- Takes the torque from a steel axle into a polypropylene mower wheel.
- Datum: the shoulder on the axle where its two flats begin, a step 1.9 mm deep at each; inward of it the axle is 12 mm round. z runs outward.
- Axle from z 0 to 16.5: 12 mm with two flats 8.2 apart, then an M8 thread.
- Wheel hub: z 2 to 17, 27 mm across outside. Its socket will be moulded to suit this part, and the first 1.2 mm is lead-in.
- A washer of 24 x 2 and a lock nut press from the outer end. The clamping force must not pass through the plastic.
- Torque: 2 N m, peak 4, reversing at every turn on the lawn. Keep the pressure on the polypropylene under 10 MPa.
- A fixed housing ends at z -2.
- Wet grass and rain.
- Two per mower, 60,000 a year.

Directly on the flats, the plastic would see about 19 MPa at 4 N m. A hexagon 19 mm across flats spreads the torque over six faces 13.8 mm long: 4,000 / (2 x 13.8 x 4.9²) = 6 MPa. It still leaves nearly 4 mm of hub wall outside its flats.

The part is 17.3 mm long, 0.8 mm more than the axle's flats. The nut therefore clamps it against the shoulder, steel on steel, and the wheel is held between the washer and a flange of 26 x 2 mm at the inner end. The hexagon is 15.3 mm long, the hub 15. Were they equal, a hub moulded 0.1 mm too long would take the nut's force first; so the part ends at z 17.3, 0.3 mm beyond the hub, and washer and nut sit that much further out.

The bore follows the axle with 0.1 mm of play. At least 3.4 mm of metal remains round it. Corners of 1 mm on the hexagon spare the plastic.

Bore, hexagon and flange are straight steps along one axis, which suits pressing and sintering at 60,000 a year: the flats need no broaching. Stainless powder stands the wet.

The part in build123d (millimetres):

```python
"""Wheel driver. It takes the torque off the axle's flats, and gives it to the wheel by a hexagon.

The brief's z 0, the shoulder on the axle, is at z 40 here.
"""

import math
from build123d import *

DRAFT = 1
BEARING = (12, 28, 8)
FLATS = 8.2
FLATS_FROM = 40
DRIVER_AF, DRIVER_TO, DRIVER_FLANGE = 19, 57.3, (26, 2)  # it ends 0.8 beyond the axle's flats and 0.3 beyond the hub, so that the nut clamps steel on steel
DRIVER_BORE = (BEARING[0], FLATS, 0.1)  # diameter, flats, play


def outline(corners, plane=Plane.XY):
    """A face through corners (u, v, radius); radii that don't fit their sides are made smaller."""
    points, count = [Vector(c[0], c[1]) for c in corners], len(corners)
    legs = [(points[k - 1] - p, points[(k + 1) % count] - p) for k, p in enumerate(points)]
    halves = [math.radians(a.get_angle(b)) / 2 for a, b in legs]
    reaches = [(c[2] if len(c) > 2 else 0) / math.tan(h) for c, h in zip(corners, halves)]
    bends = []
    for k, (p, (a, b), half, reach) in enumerate(zip(points, legs, halves, reaches)):
        if reach < 1e-3:
            bends.append([p])
            continue
        reach *= min(1, 0.95 * a.length / (reach + reaches[k - 1]), 0.95 * b.length / (reach + reaches[(k + 1) % count]))
        a, b, r = a.normalized(), b.normalized(), reach * math.tan(half)
        bends.append([p + a * reach, p + (a + b).normalized() * (r / math.sin(half) - r), p + b * reach])
    edges = []
    for k, bend in enumerate(bends):
        edges += [Edge.make_line(bends[k - 1][-1], bend[0])] + [Edge.make_three_point_arc(*bend) for _ in bend[2:]]
    face = Face(Wire(edges))
    return (face if face.normal_at().Z > 0 else -face).moved(plane.location)


def inset(corners, by):
    """The corners of an outline moved inward; outward if by is negative."""
    points = [Vector(c[0], c[1]) for c in corners]
    turn = math.copysign(1, sum(points[k - 1].cross(p).Z for k, p in enumerate(points)))
    moved = []
    for k, p in enumerate(points):
        a, b = (p - points[k - 1]).normalized(), (points[(k + 1) % len(points)] - p).normalized()
        q = p + Vector(0, 0, turn).cross(a + b) * (by / (1 + a.dot(b)))
        r = corners[k][2] if len(corners[k]) > 2 else 0
        moved.append((q.X, q.Y, r and max(r - by * math.copysign(1, turn * a.cross(b).Z), 0.3)))
    return moved


def prism(corners, z0, z1, draft=DRAFT, plane=Plane.XY):
    """The outline at z0, drawn to z1 and narrowing by the draft; it widens if that is negative."""
    if not draft:
        return Solid.extrude(outline(corners, plane.offset(z0)), plane.z_dir * (z1 - z0))
    end = inset(corners, abs(z1 - z0) * math.tan(math.radians(draft)))
    return Solid.make_loft([outline(c, plane.offset(z)).outer_wire() for c, z in ((corners, z0), (end, z1))], ruled=True)


def oblong(length, width, radius=0, x=0, y=0):
    return [(x + u * length / 2, y + v * width / 2, radius) for u, v in ((1, -1), (1, 1), (-1, 1), (-1, -1))]


def cone(d, root, tip, draft=DRAFT, x=0, y=0):
    """A boss or core pin along z: d across at its tip, wider at its root by the draft."""
    plane = Plane((x, y, root), x_dir=(1, 0, 0), z_dir=(0, 0, tip - root))
    if not draft:
        return Solid.make_cylinder(d / 2, abs(tip - root), plane)
    return Solid.make_cone(d / 2 + abs(tip - root) * math.tan(math.radians(draft)), d / 2, abs(tip - root), plane)


def boss(d, root, tip, draft=DRAFT):
    add(cone(d, root, tip, draft))


def flatted(d, flats, z0, z1, play=0, off=0):
    """A round with two flats."""
    return cone(d + play, z0, z1, 0) & prism(oblong(flats + play, 2 * d, 0, off), z0, z1, 0)


def hexagon(flats, z0, z1, radius=0, draft=0):
    return prism([(p.position.X, p.position.Y, radius) for p in PolarLocations(flats / math.sqrt(3), 6)], z0, z1, draft)


d, t = DRIVER_FLANGE
with BuildPart() as driver:
    boss(d, FLATS_FROM, FLATS_FROM + t, 0)
    add(hexagon(DRIVER_AF, FLATS_FROM + t, DRIVER_TO, 1))
    add(flatted(*DRIVER_BORE[:2], FLATS_FROM, DRIVER_TO, DRIVER_BORE[2]), mode=Mode.SUBTRACT)

result = driver.part
```
